Two antenna pods stand on the 3 mm plastic deck of a delivery robot, and people will lean on them: count on 50 N at a tip 198 mm out from the middle of the pod's foot. This part lies dry under the deck, bonded to it, and keeps that push from tearing or creasing it. From the middle of the foot, along the pod's arm, the foot reaches 31 mm either way, two 4.2 mm screws come up from below at ±20 mm, and a 12 mm cable hole goes through the centre; a pressed dish in the deck comes within 45 mm of the arm's line on one side. The yearly need is 400.

Pushed down at its tip, the pod tips about the front edge of its foot. The rear screw then pulls with up to 50 x 167/51 = 164 N, and a screw head alone would work its way into 3 mm of plastic. A flat aluminium plate under the deck spreads the pull.

It is 3 mm 5052, cut by laser and left bare, since it stays dry. It measures 140 x 50 mm. At the back it ends level with the foot; at the front it runs out to 109 mm under the arm, where the deck would otherwise crease at the foot's edge. That front part works only through the bond: held by its screws alone, it would swing down away from the deck as the tip goes down. So the whole upper face is glued, right out to the front end. Half its width is 25 mm, well clear of the dish.

The screw holes are 4.5 mm. The middle hole is 20 mm, so the antenna lead does not touch a metal edge. The 20 mm corner radii leave no sharp point to press into the deck.

CAD program (build123d, mm):

```python
"""Pod plate. Under the deck, it spreads a push on the pod's tip"""

from build123d import *

POD_BACK = -31
POD_SCREW = 20
POD_CABLE_HOLE = 12
SHEET = 3.04


def rounded(size, radius, at=(0, 0), plane=Plane.XY, grow=0):
    """A rectangle with round corners; with a radius of half its width, a slot or a circle."""
    w, h, r = size[0] + 2 * grow, size[1] + 2 * grow, radius + grow
    with BuildSketch(plane) as shape:
        with Locations(at):
            if w == h == 2 * r:
                Circle(r)
            elif min(w, h) == 2 * r:
                SlotOverall(max(w, h), 2 * r, rotation=90 * (h > w))
            else:
                RectangleRounded(w, h, r)
    return shape.sketch


with BuildPart() as plate:
    extrude(rounded((140, 50), 20, (POD_BACK + 70, 0)), amount=SHEET)
    Hole(POD_CABLE_HOLE / 2 + 4, SHEET)
    with Locations((-POD_SCREW, 0), (POD_SCREW, 0)):
        Hole(2.25, SHEET)

result = plate.part
```
